A robot's turret has a flat-faced cable room that must be closed against dust and spatter, yet opened for service. 200 covers a year.

Positions are (x, z) in mm, from the swivel axis and the floor:
- The opening's corners, all rounded: (-42, 400), (26, 400), (26, 544), (216, 544), (216, 584), (153, 652), (55, 652), (-42, 425).
- M5 tapped holes: (-50, 392), (34, 392), (34, 470), (112, 536), (224, 536), (196, 617), (105, 660), (22, 594), (-20, 497).
- A 1.5 mm rubber gasket lies between, pressed to 1.25 mm.
- A motor 130 mm square stands on the same face, centred at (112, 458).
- Four cable glands pass through: M16 at (-20, 432) and (14, 440), M12 at (-4, 470) and (14, 503). They bring only the pull of their cables. The motor wires in the room carry 200 V.

The cover is flat and lightly loaded, so I laser-cut it from 3.04 mm 5052 sheet, tumble its edges and powder-coat it. No tool is needed. By themselves, the powder and the rubber gasket would leave the cover without a sure earth, over 200 V wires. So before it is coated, the seat of the screw at (105, 660) is masked, 12 mm across on the outside, and that screw gets a toothed washer, so that it earths the cover to the turret. It goes in without thread locker, which could insulate its thread.

Its outline follows the opening with a land about 16 mm wide, enough for the gasket on both sides of a screw and the steel ring round it. Round the motor this makes an inside corner at (42, 528), 5 mm clear of the motor on both sides. The screws stand no more than 112 mm apart. The 3 mm sheet has to stay flat between them, because the gasket is pressed by only 0.25 mm. On solid rubber it would not: that squeeze takes about 0.7 N/mm², or 11 N per mm of land, which would bow a 40 mm wide strip of the sheet by 0.7 mm over 112 mm, so the gasket would be left almost loose halfway. I have therefore asked the gasket's designer for 1.5 mm closed-cell sponge rubber, which takes under 1 N per mm and bows the sheet by less than 0.1 mm. But sponge alone would hold a screw with 110 N at most, too little for the toothed washer to bite, and a screw tightened further would crush it. So I have also asked for a steel ring round each screw, 1.25 mm thick, 5.5 mm inside and 9 mm outside, in a 9 mm hole in the gasket. The rings stop the cover at the right squeeze, let the screws be tightened fully, and leave about 3 mm of gasket on either side.

The glands get plain holes of 16.5 and 12.5 mm and are held by locknuts, as 3 mm of aluminium would give only two turns of a 1.5 mm thread.

CAD program (build123d, mm):

```python
"""Cheek cover, lying flat: x is the brief's x, and y is the brief's z. The outside is at z = 0, and the gasket's side at z = 3.04."""

from build123d import *

ABOVE = Rot(0, 0, 0)
FAR = Rot(-90, 0, 0)


def lift(z):
    return Pos(0, 0, z)


PLATE_T = 3.04
GASKET_GAP = 1.25
CLEAR = {3: 3.4, 4: 4.5, 5: 5.5, 6: 6.6, 8: 9, 10: 11, 14: 15.5, 20: 22}
CHEEK_HALF = 45
COVER_FACE = CHEEK_HALF + GASKET_GAP + PLATE_T
POWER_GLAND, SIGNAL_GLAND = (16, 8.5), (12, 5)
POWER_GLANDS, SIGNAL_GLANDS = ([Pos(x, COVER_FACE, z) * FAR for x, z in places] for places in (((-20, 432), (14, 440)), ((-4, 470), (14, 503))))
CHEEK_COVER = [(-58, 384, 8), (42, 384, 8), (42, 528, 4), (232, 528, 8), (232, 590, 70), (160, 668, 90), (45, 668, 90), (-58, 428, 20)]
CHEEK_COVER_HOLES = [(-50, 392), (34, 392), (34, 470), (112, 536), (224, 536), (196, 617), (105, 660), (22, 594), (-20, 497)]


def outline(corners):
    """A closed outline. A third number rounds its corner, or bevels it if it is negative."""
    with BuildSketch() as flat:
        with BuildLine():
            Polyline([c[:2] for c in corners], close=True)
        make_face()
        for x, y, size in (c for c in corners if len(c) > 2):
            corner = flat.vertices().sort_by_distance((x, y, 0))[0]
            if size > 0:
                fillet(corner, size)
            else:
                chamfer(corner, -size)
    return flat.sketch


def prism(sketch, z0, z1, at=ABOVE, mode=Mode.ADD):
    extrude(at * lift(z0) * sketch, amount=z1 - z0, mode=mode)


with BuildPart() as cover:
    prism(outline(CHEEK_COVER), 0, PLATE_T)
    # The seat at (105, 660) is masked before coating, 12 across on the outside: its screw earths the cover
    with Locations(*CHEEK_COVER_HOLES):
        Hole(CLEAR[5] / 2)
    for places, (size, _) in ((POWER_GLANDS, POWER_GLAND), (SIGNAL_GLANDS, SIGNAL_GLAND)):
        with Locations([(at.position.X, at.position.Z) for at in places]):
            Hole(size / 2 + 0.25)

result = cover.part
```
